Design the shaft that pins a pull rod into the forked tail of a palletizing robot's upper arm; 300 a year. Depths count from the floor of a recess in the outer prong, which a flush plug closes, so nothing may stand out of it. The outer prong has a Ø50 H7 bore from 0 to 25 mm. The rod's bearing, 40 mm in bore, lies from 48 to 86 mm, then a 6 mm thrust washer up to the inner prong at 92. That prong has a blind Ø40 H7 bore to 112 mm, with an M12 thread, 26 deep, in its floor. The rod pulls across the shaft with up to 79 kN, and the bearing's inner ring must be clamped. It all goes in from the outer side.

Two diameters let the shaft enter from one side: 50 mm in the outer prong and 40 through bearing and inner prong. The step between them stands at the bearing's outer face. One long M12 screw down the middle pulls that step against the inner ring, and the ring against washer and prong. The shaft ends 1 mm short of the blind floor, so the clamp force goes through the ring.

The inner prong is nearer and takes about 48 of the 79 kN. Bending peaks under the bearing at about 1.31 kN m. With its 13.5 mm bore the 40 mm section has 6,200 mm³, which gives 210 MPa. That is easy for 42CrMo4, turned and then ground on its seats. At the step the shaft still bends with 1.08 kN m, or 174 MPa before the notch is counted. A sharp corner there would be the worst notch, and no grinding wheel leaves one, so the corner has a radius of 0.4 mm, which the 0.6 mm chamfer of the bearing's inner ring clears. A 20 mm counterbore, 13 deep, sinks the screw's head below the plug.

The part in CadQuery (millimetres):

```python
"""Tail shaft. z = 0 is its outer end, 1 mm below the recess's floor, and z runs inward."""

import cadquery as cq

CLEAR = {3: 3.2, 5: 5.5, 6: 6.6, 8: 9, 10: 11, 12: 13.5, 16: 17.5}
SLIP = -0.04
TAIL_BORE = 50
STEPS = [(TAIL_BORE + SLIP / 2, 47), (40 + SLIP / 2, 63)]  # diameter and length
BORES = [(20, 13), (CLEAR[12], 97)]
EDGE = 0.5
STEP_R = 0.4  # in the corner at the step, inside the 0.6 mm chamfer of the bearing's inner ring

(head_d, step), (shank_d, shank_length) = STEPS
(recess_d, floor), (bore_d, _) = BORES
head_r, shank_r, recess_r, bore_r = head_d / 2, shank_d / 2, recess_d / 2, bore_d / 2
top = step + shank_length

# Half the section, as (radius, z), with its edges broken
result = (
    cq.Workplane("XZ")
    .moveTo(recess_r + EDGE, 0)
    .lineTo(head_r - EDGE, 0)
    .lineTo(head_r, EDGE)
    .lineTo(head_r, step - EDGE)
    .lineTo(head_r - EDGE, step)
    .lineTo(shank_r + STEP_R, step)
    .tangentArcPoint((shank_r, step + STEP_R), relative=False)
    .lineTo(shank_r, top - EDGE)
    .lineTo(shank_r - EDGE, top)
    .lineTo(bore_r + EDGE, top)
    .lineTo(bore_r, top - EDGE)
    .lineTo(bore_r, floor + EDGE)
    .lineTo(bore_r + EDGE, floor)
    .lineTo(recess_r, floor)
    .lineTo(recess_r, EDGE)
    .close()
    .revolve(360, (0, 0, 0), (0, 1, 0))
)
```
